In the last panel of a 12 kV lineup, the middle busbar has to feed two fixed contacts, one for a voltage transformer and one for a surge arrester. The working current is negligible, but a short circuit brings 25 kA for 4 s and a peak of 63 kA.

Sizes start at the rear end of the lower contact, on its axis:

- Contacts: at heights 0 and 748 mm, flat ends 34.6 mm across with M16 threads, each in an epoxy hood with a slot 80 mm wide.
- Busbar: 80 × 10 mm, on edge. Its M16 bolt is at height 1,398 and its rear face 230 mm behind the datum.
- Another phase's busbar crosses behind, with its front face at 240 mm, from height 1,098 to 1,178. Keep 120 mm of air to it.

Conductors of the other phases hang 210 mm to each side. One per lineup makes 200 a year.

Only a short circuit loads this conductor, so heat decides its section. At 60 × 10 mm, 25 kA is 42 A/mm², and 4 s heat the copper by 2.2×10⁻⁸ × (42×10⁶)² × 4 / 3.45×10⁶ = 45 K. Half the section would heat four times as much, by about 180 K.

One bar of copper ETP serves both contacts, which saves a joint. It rises straight past them, then slopes back 230 mm while it climbs 154 mm, and ends upright behind the busbar. The slope passes about 124 mm from the upper edge of the other phase's busbar. It is also about 94 mm shorter than a square step with the same bends. Both bends have an inside radius of 15 mm, one and a half times the thickness.

Between the contacts, the 63 kA peak pushes sideways with 3.8 kN/m, against the bar's edge: 3.8 × 748² / 8 / 6,000 = 44 MPa.

Three 17 mm holes take the M16 bolts. The laps are tinned, and the lengths between them coated with epoxy.

CAD program (OpenSCAD, mm):

```openscad
// Dropper B. The origin is on the floor, in the middle of the frame's front face, with Y to the rear and Z up.
// The brief's datum, the rear end of the lower contact, is at y = 877, z = 342.

$fn = 96;

FLOOR_Z = 37;
DECK_Z = 785;
DROP = DECK_Z - FLOOR_Z;  // from the upper truck bay to the lower one of the transformer panel
LOWER_ROW = 1090;
STROKE = 200;
ENGAGE = 20;
TULIP_Y = 530;
TULIP_LENGTH = 80;
CONTACT_LENGTH = 72;
BOX_FLOOR_Y = TULIP_Y + TULIP_LENGTH + STROKE - ENGAGE + CONTACT_LENGTH;
BOX_END = 15;
BAR_Y = BOX_FLOOR_Y + BOX_END;
BAR_T = 10;
BRANCH_W = 60;
BAR_EDGE = 2;   // radius of the edges
BAR_BEND = 20;  // radius of the bends on the centre line
MAIN = [1117, 1480 + 260];  // rear face of the dropper at its upper end, and middle of the main bar in front of it
eps = 0.1;

rows = [LOWER_ROW - DROP, LOWER_ROW];
near = BAR_Y + BAR_T / 2;
far = MAIN[0] - BAR_T / 2;
low = min(rows) - 25;
high = MAIN[1] + 40;
slope_start = 1518;
slope_end = 1672;

// Slope from the vertical, and distance from a corner to the start of its bend
slope = atan2(far - near, slope_end - slope_start);
tangent = BAR_BEND * tan(slope / 2);
steps = $fn / 4;

// Centre line: [y, z, angle from the vertical]
centre = concat(
    [[near, low, 0]],
    [for (i = [0:steps]) let (a = slope * i / steps)
        [near + BAR_BEND * (1 - cos(a)), slope_start - tangent + BAR_BEND * sin(a), a]],
    [for (i = [0:steps]) let (a = slope * (1 - i / steps))
        [far - BAR_BEND * (1 - cos(a)), slope_end + tangent - BAR_BEND * sin(a), a]],
    [[far, high, 0]]
);

// Bar section with rounded edges, counterclockwise
corners = [[1, 1], [-1, 1], [-1, -1], [1, -1]];
section = [for (q = [0:3], i = [0:steps]) let (a = 90 * (q + i / steps))
    [corners[q][0] * (BRANCH_W / 2 - BAR_EDGE) + BAR_EDGE * cos(a),
     corners[q][1] * (BAR_T / 2 - BAR_EDGE) + BAR_EDGE * sin(a)]];

module bar() {
    n = len(section);
    m = len(centre);
    polyhedron(
        points = [for (c = centre, p = section)
            [p[0], c[0] + p[1] * cos(c[2]), c[1] - p[1] * sin(c[2])]],
        faces = concat(
            [[for (i = [0:n - 1]) i]],
            [[for (i = [0:n - 1]) m * n - 1 - i]],
            [for (k = [0:m - 2], i = [0:n - 1]) let (j = (i + 1) % n)
                [k * n + i, (k + 1) * n + i, (k + 1) * n + j]],
            [for (k = [0:m - 2], i = [0:n - 1]) let (j = (i + 1) % n)
                [k * n + i, (k + 1) * n + j, k * n + j]]
        ),
        convexity = 6
    );
}

module hole(d, y, z) {
    translate([0, y, z])
        rotate([90, 0, 0])
            cylinder(d = d, h = BAR_T + 2 * eps, center = true);
}

// From the fixed contacts of those rows to the rear face of the main bar, with one M16 to a lap.
difference() {
    bar();
    for (row = rows)
        hole(17, near, row);
    hole(17, far, MAIN[1]);
}
```
